Keep two ball bearings from creeping out of their housing at the driven end of a scrubbing roller.

Take the housing's outer face as z = 0. The bearings' 28 mm outer rings end level with it. The housing's flange is 58 mm across and 4 mm thick, with three holes for M4 on a 48 mm circle. Behind it is a 5 mm plate with M4 threads. A pulley turns on the same axis: its 16.5 mm hub passes through your part, and its 56 mm rim begins at z = 6.5.

Half the deck's floor load, times a friction of 0.6, gives a side thrust of 75 N. The place is wet with detergent. Each robot has two such ends, and we build 1,500 robots a year.

The pulley leaves little room. M4 cap heads are 4 mm high and lie under its rim, so of the 6.5 mm only 2.5 remain for the retainer and a running gap. I take 1.5 mm sheet and keep 1 mm of air.

A flat ring is all it needs. The 24 mm bore overlaps the nearer bearing's outer ring by 2 mm all round and clears the turning hub by almost 4 mm. The outside matches the 58 mm flange. The thrust pushes the ring off the flange and against the three screw heads, about 25 N each, which hardly bends 1.5 mm steel.

Three 4.5 mm holes lie on the housing's own circle. The same M4 × 10 screws then clamp retainer, flange and plate together, with 4.5 mm in the thread, and no extra fasteners are needed.

It is laser cut from stainless 304 because of the detergent, then tumbled to take off the burr that would otherwise hold it away from the bearing, and passivated.

The model, in CadQuery:

```python
"""Bearing retainer. Here z = 0 is the outer face of the plate behind the housing's flange, so the housing's outer face, the brief's z = 0, lies at z = 4."""

import cadquery as cq

CLEAR = {3: 3.4, 4: 4.5, 5: 5.5, 6: 6.6, 8: 9}  # ISO 273 medium clearance holes
RETAINER_T = 1.5

retainer = (
    cq.Workplane("XY", origin=(0, 0, 4))
    .circle(58 / 2)
    .circle(24 / 2)
    .extrude(RETAINER_T)
    .faces(">Z")
    .workplane(origin=(0, 0, 0))
    .polarArray(48 / 2, 90, 360, 3)
    .hole(CLEAR[4])
)

result = retainer
```
